- Gives a drone's carbon arm tube an outside thread, on which a hand-turned nylon collar runs to lock the arm open.
- Tube: 40 mm outside, too thin to thread. Datum: a point on it 2 mm beyond the fixed cradle that the collar wedges on; all room is outboard.
- Collar: square thread, 45.3 major, 42.8 minor, pitch 6. Tight, its thread lies from 13 to 41.
- It must back off three turns, 18 mm, and still be held; further on it should come off for service.
- Ahead of the thread the collar has a plain 46 mm bore, from 2.6 to 11, for a seal that also stops it shaking loose.
- Two flush dowels in the tube at 21 must be covered.
- About 5 N·m by hand. Mud and spray.
- Yearly need: 8,000.

Everything has to fit between a 40 mm tube and a 45 mm thread, so the wall is thin and metal is the sensible choice. The sleeve is turned from 6061-T6 tube and bonded on, with a 40.1 bore. Bare aluminium corrodes against carbon in spray, and 0.05 of adhesive a side may not keep them apart. So the sleeve is anodised all over before it is bonded, hung by its outside so that the bore has no bare spot. A film of 0.015 adds less than 0.01 a side, which the bond and the thread's play can spare. The adhesive fills the gap out to both ends, and is wiped flush in the bore's chamfers to keep spray out.

It is 42 long. After three turns the collar's thread starts at 31, so 11 mm still overlaps; after 5.25 turns it is free. That length also covers the dowels.

The thread is 45 outside and 42.5 at the root, with grooves 3.15 wide, and leaves 1.2 of wall. Both ends of the thread are chamfered by 1.5, below the root, so the collar starts without a feather edge to cut the nylon.

An 8 mm plain land at the inner end carries a 42 × 2.5 O-ring. In the collar's 46 bore it has 2.0 of radial room, so it is squeezed by 0.5 and drags. A 5 mm relief separates land and thread. Hand torque gives less than 1 kN of pull, under 0.2 MPa on the bond.

The model, in CadQuery:

```python
"""Thread sleeve. Bonded on the tube: a land with the O-ring's groove, a run-out, and the thread"""

import cadquery as cq

TUBE_D = 40
THREAD_D = 45
THREAD_ROOT = 42.5
THREAD_PITCH = 6
THREAD_GROOVE = 3.15
THREAD_L = 42
THREAD_LAND = 8
THREAD_RELIEF = 5
THREAD_BORE = TUBE_D + 0.1  # room for adhesive; the sleeve is anodised first, which keeps bare aluminium off the carbon
THREAD_CHAMFER = 1.5  # at each end the thread starts on a cone that runs out below the root
ORING_AT = 4.5
ORING_ROOT = 42
ORING_GROOVE = 3.15


def rect(x0, x1, y0, y1):
    return [(x0, y0), (x1, y0), (x1, y1), (x0, y1)]


def turned(profile):
    """Revolves a profile of (radius, z) about Z."""
    return cq.Workplane("XZ").polyline(profile).close().revolve(360, (0, 0, 0), (0, 1, 0))


def helix(section, pitch, z, turns):
    """A section of (radius, rise), wound up Z from height z, a turn at a time."""
    path = cq.Wire.makeHelix(pitch, pitch, section[0][0])
    turn = cq.Workplane("XZ").polyline(section).close().sweep(path, isFrenet=True, clean=False)
    return [turn.translate((0, 0, z + k * pitch)) for k in range(turns)]


SLEEVE_START = THREAD_LAND + THREAD_RELIEF / 2


def thread_groove(body, d0, d1, z, turns):
    for turn in helix(rect(d0 / 2, d1 / 2, -THREAD_GROOVE / 2, THREAD_GROOVE / 2), THREAD_PITCH, z, turns):
        body = body.cut(turn)
    return body


r, bore, root, start = THREAD_D / 2, THREAD_BORE / 2, ORING_ROOT / 2, THREAD_LAND + THREAD_RELIEF
part = turned([(bore + 0.4, 0), (r - 1, 0), (r, 1), (r, THREAD_LAND), (root, THREAD_LAND), (root, start), (r, start + THREAD_CHAMFER),
               (r, THREAD_L - THREAD_CHAMFER), (r - THREAD_CHAMFER, THREAD_L), (bore + 0.4, THREAD_L), (bore, THREAD_L - 0.4), (bore, 0.4)])
part = part.cut(turned(rect(root, r + 1, ORING_AT - ORING_GROOVE / 2, ORING_AT + ORING_GROOVE / 2)))

result = thread_groove(part, THREAD_ROOT, THREAD_D + 1, SLEEVE_START, 6)
```
